- Encloses the wafer-lift mechanism under an etch chamber's electrode and keeps the air out. Heights below are measured down from the electrode's flat underside, on the lift axis.
- Electrode: four M4 threads on a 64 mm circle, the first at 20°.
- Moving spider: 44 mm across, 6 mm thick. Its underside rests at 24 mm and rises 15 mm.
- Stem: 7.9 mm, running in a PEEK bush with an 11.06 mm press fit. The bush's 16 mm collar stands 8 mm above its seat.
- Bellows: 316L, edge-welded, 24 mm outside and 12 mm inside. It is 50 mm long with the pins down and ends on the stem's collar at 90 mm.
- Tubes and rods around it leave a radius of 42 mm free.
- Inside: chamber vacuum and traces of process gas. Outside: air at 101 kPa.
- 30 a year.

The bellows is 316L and has to be welded on vacuum-tight, so the cup is 316L too. It is round throughout, so I turn it from bar.

The room is 34 mm deep. That takes the bush's 8 mm collar, 2 mm of air, the 6 mm spider, its 15 mm stroke and 3 mm to spare under the electrode. The 46 mm bore leaves 1 mm round the spider, so the bush's 11 mm seat is reamed in the same holding as the bore. A 6 mm floor gives the bush its press length and brings the bellows' weld to 40 mm.

The 76 mm flange stays 4 mm inside the free radius. Its groove is 1.35 mm deep for 1.78 mm cord, a 24% squeeze. Under vacuum the air presses the cup onto that seal with 0.101 × π/4 × (52² − 18²) = 190 N, so four M4 screws are ample. The neck is 54 mm across, which leaves their heads 1.5 mm of room.

The part in OpenSCAD (millimetres):

```openscad
// Pin cup. z = 0 is the floor's underside, 40 mm below the electrode's; z points up, toward the electrode.

$fn = 192;

clear_4 = 4.5;
lead_in = 0.5;
fine_cord = 1.78;
fine_groove = [2.4, 1.35];  // width and depth for 24% squeeze
cup_h = 40;
cup_floor = 6;
cup_seal = 52;
cup_circle = 64;
cup_flange_t = 6;
cup_seat = 11;
eps = 0.01;

neck = cup_h - cup_flange_t;

// The ring, d across at its middle, lies against the groove's inner wall.
module groove_profile(d, cord, size) {
    translate([(d - cord) / 2, -size[1]])
        square([size[0], size[1] + eps]);
}

// The wall, floor and flange, with a lead-in at the top of the seat.
module cup_profile() {
    polygon([
        [cup_seat / 2, 0],
        [27, 0],
        [27, neck],
        [38, neck],
        [38, cup_h],
        [23, cup_h],
        [23, cup_floor],
        [cup_seat / 2 + lead_in, cup_floor],
        [cup_seat / 2, cup_floor - lead_in]
    ]);
}

difference() {
    rotate_extrude()
        difference() {
            cup_profile();
            translate([0, cup_h])
                groove_profile(cup_seal, fine_cord, fine_groove);
        }

    for (k = [0:3])
        rotate([0, 0, 20 + 90 * k])
            translate([cup_circle / 2, 0, neck - eps])
                cylinder(d = clear_4, h = cup_flange_t + 2 * eps);
}
```
